In a trolley's 48 V control box, one conductor feeds the plus side of four consumers from a contactor.

- Five terminal posts lie in one line, faces level, each 20 mm in diameter with an M8 thread. From the box's middle: contactor at +610 mm, controllers at +190 and -270, steering fuses at +450 and -348.
- Currents: 51 A to each controller, 18 A to each fuse, all at once.
- The minus conductor runs parallel. Its near edge is 34 mm from the posts' line; keep at least 15 mm of air.
- Screws are tightened with 10 N m through spring washers 18 mm across or less.
- Closed box, some damp, vibration from travel.
- Sixty boxes a year.

Cables from post to post would stack two lugs on most screws. A single flat bar puts one clean joint on each post, so the part is laser-cut from 3 mm copper.

It is 22 mm wide, a little more than the 20 mm posts, so every contact face is fully covered. That also leaves 23 mm of air to the minus conductor. The length is 980 mm, with round ends 11 mm beyond the last holes.

The contactor's end carries the full 138 A. Over 66 mm² that is 2.1 A/mm², and 3.5 beside a hole, where 39 mm² is left. The drop to the farthest post is about 23 mV.

The five holes are 9 mm, which gives the M8 screws 0.5 mm all round for the units' own tolerances. The bar stays bare copper, and the spring washers keep its joints pressed together as the copper settles.

CAD program (build123d, mm):

```python
"""Plus bar."""

from build123d import *

SIDES = (-1, 1)  # left, right; near, far
BAR_W = 22
BAR_T = 3
BAR_HOLE = 9
CONTROLLER_X = 230
PHASE_PITCH = 40
FUSE_X = 545
SWITCH_LINK = 65
STEER_FUSE_X = (-348, 450)
CONTACTOR_X = FUSE_X + SWITCH_LINK
PLUS_SPOTS = sorted([*[s * CONTROLLER_X - PHASE_PITCH for s in SIDES], *STEER_FUSE_X, CONTACTOR_X])
spots = PLUS_SPOTS

with BuildPart() as part:
    with BuildSketch():
        with Locations(((spots[0] + spots[-1]) / 2, 0)):
            SlotCenterToCenter(spots[-1] - spots[0], BAR_W)
        with Locations(*[(x, 0) for x in spots]):
            Circle(BAR_HOLE / 2, mode=Mode.SUBTRACT)
    extrude(amount=BAR_T)

result = part.part
```
